This is the outer skin of a mobile robot's rear left corner. A safety scanner looks out beneath it and a light strip shines through it.

Datum: u from the rear end, v from the centre line, z from the floor.
- The base plate's top is at z = 50 and the deck's underside at z = 166.
- The corner's outside follows the deck: faces at u = 0 and v = 570, radius 100.
- It meets a frame wall at v = 318 and a side panel at u = 160.5.
- The scanner stands at (75, 503) and looks out below z = 95, along the side and across the rear. Its field must meet that of its mirrored twin within 200 mm behind the robot.
- An inner recess wall ends at v = 330 to 331.5; the gap from there to the frame wall must be closed.
- Light strip: 8 high at z = 145, round the corner to u = 115.
- Knocks from trolleys are likely. 200 a year.

The scanner's view shapes the skin. Below z = 95 it is cut away from v = 331.5 to the side panel. From (75, 503), the line past that edge reaches the centre line 75 × 503 / 171.5 - 75 = 145 mm behind the robot, inside the 200 mm asked. Only a 13 mm leg stays at full height, and it closes the gap beside the frame wall.

The upper band is 2 mm DC01, soft enough to roll to the 100 mm corner and thick enough for knocks. A slot 8.4 mm high lets the light through and leaves 16 mm of sheet above it and 46 mm below.

Seams of 0.5 mm at deck and base plate allow for paint and tolerance. Recess and slot are laser-cut in the flat blank, about 367 mm long, which is then rolled.

The part in FreeCAD (millimetres):

```python
"""Rear left cover."""

import math
import FreeCAD as App
import Part
from FreeCAD import Vector

HALF = 570
CORNER_R = 100
BASE_Z = 50
DECK_Z, DECK_T = 170, 4
FRAME_Z = DECK_Z - DECK_T
SLOT_OUT = 310
SEAM_X, SEAM = 160, 0.5
PANEL_T, COVER_T = 2, 1.5
WALL_T = 8
BAY_IN = SLOT_OUT + WALL_T
RECESS_Z = 95
RECESS_Y = BAY_IN + 12  # the rear recess opens nearly to the frame wall, so that the two scanners' fields meet 145 behind the robot
LIGHT_Z, LIGHT_H, LIGHT_START, LIGHT_U = 145, 8, 4, 115


def at(radius, angle, z):
    """A point about the corner's centre, its angle measured from -x towards +y."""
    return Vector(CORNER_R - radius * math.cos(angle), HALF - CORNER_R + radius * math.sin(angle), z)


def line(a, b):
    return Part.LineSegment(a, b).toShape()


def arc(radius, start, end, z):
    return Part.Arc(at(radius, start, z), at(radius, (start + end) / 2, z), at(radius, end, z)).toShape()


def sheet(start, z):
    """The section of the bent sheet."""
    outer, inner = CORNER_R, CORNER_R - PANEL_T
    side, top = 0, math.pi / 2
    a, b = Vector(SEAM_X - SEAM, HALF, z), Vector(0, start, z)
    c, d = Vector(PANEL_T, start, z), Vector(SEAM_X - SEAM, HALF - PANEL_T, z)
    return Part.Face(Part.Wire([
        line(a, at(outer, top, z)),
        arc(outer, top, side, z),
        line(at(outer, side, z), b),
        line(b, c),
        line(c, at(inner, side, z)),
        arc(inner, side, top, z),
        line(at(inner, top, z), d),
        line(d, a),
    ]))


def light_band(outer, inner, spare, z):
    """The plan of a light strip between two radii of the corner."""
    start, end = math.radians(LIGHT_START) - spare / CORNER_R, math.pi / 2
    run = Vector(LIGHT_U - CORNER_R + spare, 0, 0)
    a, b = at(outer, end, z), at(inner, end, z)
    return Part.Face(Part.Wire([
        arc(outer, start, end, z),
        line(a, a + run),
        line(a + run, b + run),
        line(b + run, b),
        arc(inner, end, start, z),
        line(at(inner, start, z), at(outer, start, z)),
    ]))


start = BAY_IN + SEAM
cover = sheet(start, BASE_Z + SEAM).extrude(Vector(0, 0, FRAME_Z - BASE_Z - 2 * SEAM))

recess_start = RECESS_Y + COVER_T
recess = Part.makeBox(SEAM_X + 1, HALF + 1 - recess_start, RECESS_Z - BASE_Z, Vector(-1, recess_start, BASE_Z))
cover = cover.cut(recess)

light_half = LIGHT_H / 2 + 0.2
light = light_band(CORNER_R + 1, CORNER_R - 3, 0.3, LIGHT_Z - light_half).extrude(Vector(0, 0, 2 * light_half))
cover = cover.cut(light)

result = cover.removeSplitter()
Part.show(result)
```
